The motor's terminal box needs a cover that comes off for wiring and seals again afterwards. Heights are from the box's rim.

The rim is 101 mm square with its corners rounded to R 4, and M4 threads in them, 46.5 mm from the centre both ways. On it lies a rubber gasket 2 mm thick, a band 6.5 mm wide whose corners are rounded to R 23, so the screws pass outside it. It should end up 1.6 mm thick.

Inside, six live studs at 380 V stand up to 0.5 mm above the rim, within 25 mm of the centre. Keep 8 mm of air over them.

There are 25 mm of height above the rim, and 115 mm square. Water jets come from any side. Plan for 30,000 a year, painted like the rest.

A flat lid would sit 1.6 mm above the rim and leave only 1.1 mm over the live studs. So the middle rises in a dome, whose underside is 11.5 mm above the gasket face. That gives 12.6 mm of air, and the lid's top is 15.1 mm above the rim.

It is die-cast in A380 with a 2 mm wall, 1.65 mm in the skirt, complete with its screw holes, and then painted. The dome's sides lean in by 38 degrees, so it leaves the die easily and sheds water.

A skirt 5 mm deep hangs over the box's rim and keeps jets from hitting the gasket directly. The die parts at its edge, where the lid is 106 mm wide.

Stops 1.6 mm high round the four holes land on the rim. They set the gasket's squeeze at a fifth, however hard the fitter turns the screws.

The part in FreeCAD (millimetres):

```python
"""Lid. Stands with its gasket face on z = 0."""

import FreeCAD as App
import Part
from FreeCAD import Vector
from math import radians, tan

GASKET_GAP = 1.6
BOX_RIM = 101
LID_W = 107
LID_WALL = 2
LID_SKIRT = 5
LID_PITCH = 93
DOME_W, DOME_H, DOME_SLOPE = 92, 11.5, 38
LID_SCREWS = [(x * LID_PITCH / 2, y * LID_PITCH / 2) for x in (-1, 1) for y in (-1, 1)]
CLEAR = {4: 4.5, 5: 5.5, 6: 6.6}
Z = Vector(0, 0, 1)


def slope(angle):
    return tan(radians(angle))


def block(width, corner, height, angle):
    """A drafted square block that stands on z = 0, with its upright edges rounded."""
    foot = width / 2
    top = foot - height * slope(angle)
    c = foot - corner  # the corners' axes
    profile = Part.makePolygon([
        Vector(-foot, -c, 0),
        Vector(foot, -c, 0),
        Vector(top, -c, height),
        Vector(-top, -c, height),
        Vector(-foot, -c, 0),
    ])
    bar = Part.Face(profile).extrude(Vector(0, 2 * c, 0))
    quarter = Part.makeCone(corner, top - c, height, Vector(c, c, 0), Z, 90)
    parts = [bar.rotated(Vector(), Z, 90)]
    parts += [quarter.rotated(Vector(), Z, a) for a in (0, 90, 180, 270)]
    return bar.multiFuse(parts).removeSplitter()


def round_top(body, radius):
    top = max(body.Faces, key=lambda f: f.CenterOfMass.z)
    return body.makeFillet(radius, top.Edges)


def tub(width, corner, height, angle, edge):
    """A square block that opens downward from z = 0, with its top edges rounded."""
    flare = height * slope(angle)
    body = block(width + 2 * flare, corner + flare, height, angle)
    return round_top(body, edge).translated(Vector(0, 0, -height))


def dome(inset):
    """The lid's dome, or the room under it; z = 0 is the top of the lid's flat border."""
    shift = inset * slope((90 - DOME_SLOPE) / 2)
    body = block(DOME_W - 2 * shift, 15 - shift, DOME_H, DOME_SLOPE)
    return round_top(body, 6 - inset).translated(Vector(0, 0, -inset))


# the dome's foot, inside the lid's outer edge
reach = DOME_W / 2 + 1
dome_foot = App.BoundBox(
    -reach, -reach, LID_WALL - 0.1, reach, reach, LID_WALL + 0.1
)

# stops that set the gasket's squeeze
stops = [
    Part.makeCone(3.6, 3.8, GASKET_GAP, Vector(x, y, -GASKET_GAP)) for x, y in LID_SCREWS
]

border = Vector(0, 0, LID_WALL)
lid = tub(LID_W - 2.5, 5.5, LID_WALL + LID_SKIRT, 6, 2).translated(border)
lid = lid.fuse(dome(0).translated(border))
lid = lid.makeFillet(3, [e for e in lid.Edges if dome_foot.isInside(e.CenterOfMass)])
lid = lid.cut(tub(BOX_RIM + 0.6, 4, LID_SKIRT, 6, 0.6))
lid = lid.cut(dome(LID_WALL).translated(border))
lid = lid.multiFuse(stops)

holes = [
    Part.makeCylinder(CLEAR[4] / 2, LID_SKIRT + LID_WALL + 1, Vector(x, y, -LID_SKIRT))
    for x, y in LID_SCREWS
]
result = lid.cut(holes)
Part.show(result)
```
